Needed 200,000 times a year in UL 94 V-0 plastic, this is the sliding face on one side of a drive tray, between a steel arm and the floor of a groove 2.0 mm away and 13.6 high. Two sprung tongues, 7.2 wide, stand 3.0 off the arm on the groove's centreline and must reach the groove's floor; measured from the tray's front they take up 45.4 to 60 and 94.5 to 109.1, and drive screws with heads 4.5 × 0.8 stand 3.5 off the centreline at 40.7 and 117.3. For holding it the arm has two tabs at ±4.8, 31.8 back, with hooks that point forward 1.1 off the arm, and a tab at its end, 131.5 back, whose lip returns forward 2 mm, 1.2 off the arm. That tab reaches from the centreline to 3.7 off it, away from the screws; on the screws' side the arm ends at 129. At the front the arm bends inward into the frame's cross-piece, 28.4 back, under which stands a prop 5.4 wide, centred 1.0 off the centreline away from the screws; a sheet closes the space in front at 26.4 once the piece is in place.

The groove leaves 2.0, so the rail is 1.8 thick: a thin PC-ABS V0 moulding, 12.5 high and 13.2 at the ears near its foot, that depends on the arm behind it for stiffness.

Two windows 8.4 wide let the tongues through. They are longer than the tongues by the 1.3 that the rail slides at assembly, and leave 2 mm of plastic along each edge.

The rail goes on sideways and slides to the rear, which brings 0.9 thick seats under the two hooks and under the lip at the tip. All three then lie below the sliding face. A stud clicks over the arm's end; it only has to hold until the sheet blocks the foot.

Open slots 5.2 wide clear the drive's screws, whose heads stay 1.0 below the sliding face. The tip narrows and thins to lead into the groove. Parting at the level of the seats keeps the mould free of side cores.

The model, in FreeCAD:

```python
"""Spring rail: side 1 of the tray; side -1 is the rail across from it.

y runs back from the tray's front, and sizes named Z lie along it.
The groove's centreline is at x = 1, with the drive's screws at greater x.
The arm's outer face is at z = 0 and the sliding face at z = -1.8.
"""

import FreeCAD as App
import Part
from FreeCAD import Vector
from math import copysign, radians, tan

PLAY = 0.1
FIT = 0.2
ARM_X = (-5.5, 7.5)
HOLE_X = ARM_X[1] - 3
HOLE_FIRST = 40.7
HOLE_PITCH = 76.6
HOLE_Z = (HOLE_FIRST, HOLE_FIRST + HOLE_PITCH)
DRIVE_HEAD_D = 4.5  # four M3 x 3 wafer-head screws, head 4.5 x 0.8, bear on the steel arms and lie within the rails' section
DECK, SHIELD_T, SPACER_T, FRAME_T = 26.25, 0.15, 2, 0.4
SPACER_Z = DECK + SHIELD_T
FRAME_Z = SPACER_Z + SPACER_T
RAIL_X = sum(ARM_X) / 2
RAIL_HALF = 6.25
RAIL_R = 0.4
RAIL_T, RAIL_TIP = {-1: 3.5, 1: 1.8}, {-1: 137, 1: 132}
EAR_HALF, EAR_Z, EAR_RAMP = 6.6, (29.5, 36), 1.5
NOSE, NOSE_IN, LEAD_IN, POINT_L = 6, 1.1, 4, 1.8
NOTCH_W, NOTCH_FLOOR, HEAD_SLOT_W, TAB_SLOT_W = 5.8, 1.2, DRIVE_HEAD_D + 0.7, 1
HORN_X = 4
RAIL_SEAT = {-1: 2, 1: 0.9}  # thickness under the frame's hooks
SLIDE, TOE, TOE_HALF = 1.3, 2, 5.5  # a rail slides under the hooks until its toes meet the frame
PROP_HALF = 2.7
ARM_TOP = 131.5
LUG_TOP = 129
TAB_R = 0.4
RELIEF = 0.6
TAB_HALF = 4.6
TAB_Z = 31.8
TAB_W = 2
TIP_X, TIP_LIP = (-2.7, 1), 2
STUD_W, STUD_L, STUD_AT = 1.5, 0.8, {-1: (RAIL_X, ARM_TOP), 1: (4, LUG_TOP)}  # a stud of each rail clicks over its arm's end
TONGUE_HALF = 3.6
TONGUE_ROOTS = [(94.5, 1), (60, -1)]  # z, and the way it points
TONGUE_BOW = [(0, 0), (1, 0, 1), (12.8, 3.2, 2), (14.6, 1.7)]  # along, outward; it still presses with the arms drawn onto the narrowest drive


def both(half, centre=0):
    return centre - half, centre + half


def lean(height, angle):
    return height * tan(radians(angle))


def mirrored(half):
    """The corners of a symmetric outline, from one half."""
    return half + [(-u, *rest) for u, *rest in half[::-1]]


def outline(corners, z, inset=0):
    """Draws a polygon with rounded corners, counterclockwise, with its sides moved in by the inset."""
    points = [Vector(u, v, z) for u, v, *_ in corners]
    bends = []
    for i, (_, _, *radius) in enumerate(corners):
        point = points[i]
        a = (point - points[i - 1]).normalize()
        b = (points[(i + 1) % len(points)] - point).normalize()
        turn = a.cross(b).z
        if radius:
            r = copysign(radius[0], turn)  # negative in a hollow corner
            centre = point + (b - a) * (r / turn)
            normal_a, normal_b = Vector(-a.y, a.x, 0), Vector(-b.y, b.x, 0)
            middle = (normal_a + normal_b).normalize()
            bends.append([centre - n * (r - inset) for n in (normal_a, middle, normal_b)])
        else:
            bends.append([point + (b - a) * (inset / turn)])
    edges = []
    for i, bend in enumerate(bends):
        edges.append(Part.LineSegment(bends[i - 1][-1], bend[0]).toShape())
        if len(bend) == 3:
            edges.append(Part.Arc(*bend).toShape())
    return Part.Wire(edges)


def tapered(corners, z, height, angle):
    """Raises an outline from z, up or down, narrowing it by the angle."""
    end = outline(corners, z + height, lean(abs(height), angle))
    return Part.makeLoft([outline(corners, z), end], True, True)


def span(x, y, z, radius=0):
    """Makes the box between three pairs of limits, with its upright edges rounded."""
    z = sorted(z)
    box = Part.makeBox(x[1] - x[0], y[1] - y[0], z[1] - z[0], Vector(x[0], y[0], z[0]))
    if radius:
        upright = [e for e in box.Edges if abs(e.tangentAt(e.FirstParameter).z) > 0.9]
        box = box.makeFillet(radius, upright)
    return box


def screw_slot(y, width, z):
    """Draws a slot from a drive screw out through the rail's edge."""
    r, end = width / 2, HOLE_X + NOTCH_W
    arc = Part.Arc(Vector(HOLE_X, y + r, z), Vector(HOLE_X - r, y, z), Vector(HOLE_X, y - r, z))
    sides = Part.makePolygon(
        [Vector(HOLE_X, y - r, z), Vector(end, y - r, z), Vector(end, y + r, z), Vector(HOLE_X, y + r, z)]
    )
    return Part.Wire([arc.toShape()] + sides.Edges)


def screw_recesses(side):
    """Recesses that the drive's screws pass through; a countersunk M3 head sinks under the sliding face too."""
    recesses = []
    rise = (NOTCH_W - HEAD_SLOT_W) / 2
    for z in HOLE_Z:
        wide = screw_slot(z, NOTCH_W, -side * NOTCH_FLOOR)
        narrow = screw_slot(z, HEAD_SLOT_W, -side * (NOTCH_FLOOR - rise))
        recesses.append(Part.makeLoft([wide, narrow], True, True))
        recesses.append(
            span(
                (HOLE_X - NOTCH_W / 2 - PLAY, HOLE_X + NOTCH_W),
                both(NOTCH_W / 2 + PLAY, z),
                (-side * NOTCH_FLOOR, -side * RAIL_T[side]),
                1.5,
            )
        )
    return recesses


def rail_body(side):
    """What both rails share: ears with slots for the frame's tabs, toes, a stud, a tapered tip and the screw notches."""
    t, seat, tip = RAIL_T[side], RAIL_SEAT[side], RAIL_TIP[side]
    half = [(RAIL_HALF, SPACER_Z), (RAIL_HALF, EAR_Z[0] - EAR_RAMP, 2), *[(EAR_HALF, z, 2) for z in EAR_Z],
            (RAIL_HALF, EAR_Z[1] + EAR_RAMP, 2), (RAIL_HALF, tip - NOSE, 15), (RAIL_HALF - NOSE_IN, tip, 0.6)]
    parting = [(RAIL_X + u, *rest) for u, *rest in mirrored(half)]
    rail = tapered(parting, -side * seat, -side * (t - seat), 2)
    rim = [
        e for e in rail.Edges
        if abs(e.CenterOfMass.z + side * t) < 1e-4 and e.CenterOfMass.y > SPACER_Z + 0.1
    ]
    rail = rail.makeFillet(RAIL_R, rim)
    rail = rail.fuse(tapered(parting, -side * seat, side * seat, 1))
    # lead-ins on both faces point the tip; a chamfer at the foot
    for corners in (
        [(tip - LEAD_IN, -side * t), (tip, -side * (seat + 0.3)), (tip, -side * t)],
        [(tip - POINT_L, 0), (tip, -side * (seat - 0.5)), (tip, 0)],
        [(SPACER_Z, -side * (t - 0.6)), (SPACER_Z + 1, -side * t), (SPACER_Z, -side * t)],
    ):
        wire = Part.makePolygon([Vector(-2 * RAIL_HALF, y, z) for y, z in corners + corners[:1]])
        rail = rail.cut(Part.Face(wire).extrude(Vector(4 * RAIL_HALF, 0, 0)))
    # two toes between the frame's cross-piece and the sheet in front of it, with a gap for the prop
    toes = span(both(TOE_HALF, RAIL_X), (SPACER_Z + lean(seat, 1), FRAME_Z - FIT), (0, side * TOE))
    gap = span(both(PROP_HALF + 3 * PLAY), (SPACER_Z, FRAME_Z), (0, side * TOE))
    rail = rail.fuse(toes.cut(gap))
    x, end = STUD_AT[side]
    rail = rail.fuse(
        span(both(STUD_W / 2, x), (end + 3 * PLAY, end + 3 * PLAY + STUD_L), (0, side * FRAME_T))
    )
    # slots for the tabs, with a chamfered mouth and a seat for the hook
    top = TAB_Z + TAB_W + SLIDE + PLAY
    mouth = 0.25
    for edge in (-1, 1):
        x = sorted(RAIL_X + edge * (TAB_HALF - FIT + u) for u in (0, TAB_SLOT_W))
        rail = rail.cut(span(x, (TAB_Z - FIT, top), (-side * mouth, -side * (mouth + seat))))
        low, high = TAB_Z - FIT - mouth, top + mouth
        corners = [(x[0] - mouth, low), (x[1] + mouth, low), (x[1] + mouth, high), (x[0] - mouth, high)]
        rail = rail.cut(tapered(corners, 0, -side * mouth, 45))
        rail = rail.cut(span(x, (TAB_Z - SLIDE - PLAY, top), (-side * seat, -side * (seat + t)), 0.4))
    for z in HOLE_Z:
        rail = rail.cut(Part.Face(screw_slot(z, HEAD_SLOT_W, 0)).extrude(Vector(0, 0, -side * t)))
    for recess in screw_recesses(side):
        rail = rail.cut(recess)
    return rail


tab = (TIP_X[0] - FIT, TIP_X[1] + FIT)
rail = rail_body(1)
# windows for the tongues, and the gap between the horns
for root, way in TONGUE_ROOTS:
    low, high = sorted(root + way * along for along in (RELIEF, TONGUE_BOW[-1][0] + RELIEF))
    rail = rail.cut(span(both(TONGUE_HALF + RELIEF, RAIL_X), (low, high + SLIDE), (0, -RAIL_T[1]), 0.5))
rail = rail.cut(span((tab[0], HORN_X), (ARM_TOP - FRAME_T - TAB_R, RAIL_TIP[1]), (0, -RAIL_T[1])))
# seat for the lip of the tip tab
rail = rail.cut(
    span(tab, (ARM_TOP - TIP_LIP - 3 * PLAY, RAIL_TIP[1]), (-RAIL_SEAT[1], -RAIL_SEAT[1] - RAIL_T[1]))
)

result = rail.removeSplitter()
Part.show(result)
```
